A wet work table, 1,100 x 640 mm with 50 mm corners, needs the front half of its splash guard, 300 a year, standing on a ring at 861 mm above the floor and ending at 1,263 mm. Measured from the table's middle, it meets the rear half 200 mm forward on the left side and 250 mm back on the right, and leaves the front and the left corner open for a door, up to 426 mm right of the middle. The 9 kg door, its centre 450 mm from the hinges, hangs on the left side, 232 mm forward, on two welded hinges with 24 mm leaves at 957 and 1,193 mm, backed by a welded gusset; its seal needs 9 mm of wall to stick to, its latch an M6 screw 443 mm right at 1,167 mm, and its switch bracket is welded beside the opening.

The wall must hold back spray and still frame an opening almost as wide as the table. I cut it from 2 mm DC01 as one strip, bend it round both front corners at 50 mm radius, and powder coat it after welding.

Most of the front is cut away, but a sill 18 mm high stays along the bottom. It ties the two sides together, and gives the seal its 9 mm with as much again below. At the hinges a post 30.5 mm wide remains, enough for the 24 mm leaves. Each hinge there takes 9 x 9.81 x 0.45 / 0.236 = 170 N sideways, which the gusset behind the post leads on to the table. On the right the wall keeps its full height round the corner, so the latch side is stiff by its shape. A 6.2 mm hole takes the latch's screw, 17 mm from the opening's edge.

CAD program (FreeCAD, mm):

```python
"""Guard front."""

import math
import FreeCAD as App
import Part
from FreeCAD import Vector

SHEET = 2  # thickness; both corners are bent to TRAY_R on the outside
DOOR_GAP = 3
TRAY = (1100, 640)
TRAY_R = 50
TRAY_Z = (803, 858)
GUARD_TOP = 1263
SILL_Z = 879
DOOR_EDGE, DOOR_HINGE_Y = 426, -232  # from the table's middle
LATCH_Z = 1167
LATCH_SETBACK = 17

GUARD_X, GUARD_Y, GUARD_Z = TRAY[0] / 2, TRAY[1] / 2, (TRAY_Z[1] + 3, GUARD_TOP)
GUARD_SEAMS = (DOOR_HINGE_Y + 32, GUARD_Y - TRAY_R - 20)


def skin(inset):
    """One side of the sheet, from the left seam round the front to the right seam."""
    x, y, r = GUARD_X - inset, GUARD_Y - inset, TRAY_R - inset
    cx, cy = GUARD_X - TRAY_R, GUARD_Y - TRAY_R
    k = r * math.sqrt(0.5)
    z = GUARD_Z[0]
    return [
        Part.LineSegment(Vector(-x, GUARD_SEAMS[0], z), Vector(-x, -cy, z)).toShape(),
        Part.Arc(Vector(-x, -cy, z), Vector(-cx - k, -cy - k, z), Vector(-cx, -y, z)).toShape(),
        Part.LineSegment(Vector(-cx, -y, z), Vector(cx, -y, z)).toShape(),
        Part.Arc(Vector(cx, -y, z), Vector(cx + k, -cy - k, z), Vector(x, -cy, z)).toShape(),
        Part.LineSegment(Vector(x, -cy, z), Vector(x, GUARD_SEAMS[1], z)).toShape(),
    ]


def seam(x, inner_x, y):
    return Part.LineSegment(Vector(x, y, GUARD_Z[0]), Vector(inner_x, y, GUARD_Z[0])).toShape()


right_seam = seam(GUARD_X, GUARD_X - SHEET, GUARD_SEAMS[1])
left_seam = seam(-GUARD_X, -GUARD_X + SHEET, GUARD_SEAMS[0])
section = Part.Wire(skin(0) + [right_seam] + skin(SHEET)[::-1] + [left_seam])
wall = Part.Face(section).extrude(Vector(0, 0, GUARD_Z[1] - GUARD_Z[0]))

# door opening, cut from past the outside of the sheet
door = Part.makeBox(
    DOOR_EDGE + GUARD_X + SHEET,
    DOOR_HINGE_Y + DOOR_GAP / 2 + GUARD_Y + SHEET,
    GUARD_TOP - SILL_Z + SHEET,
    Vector(-GUARD_X - SHEET, -GUARD_Y - SHEET, SILL_Z),
)

# latch hole
latch = Part.makeCylinder(
    6.2 / 2,
    3 * SHEET,
    Vector(DOOR_EDGE + LATCH_SETBACK, -GUARD_Y - SHEET, LATCH_Z),
    Vector(0, 1, 0),
)

result = wall.cut(door).cut(latch).removeSplitter()
Part.show(result)
```
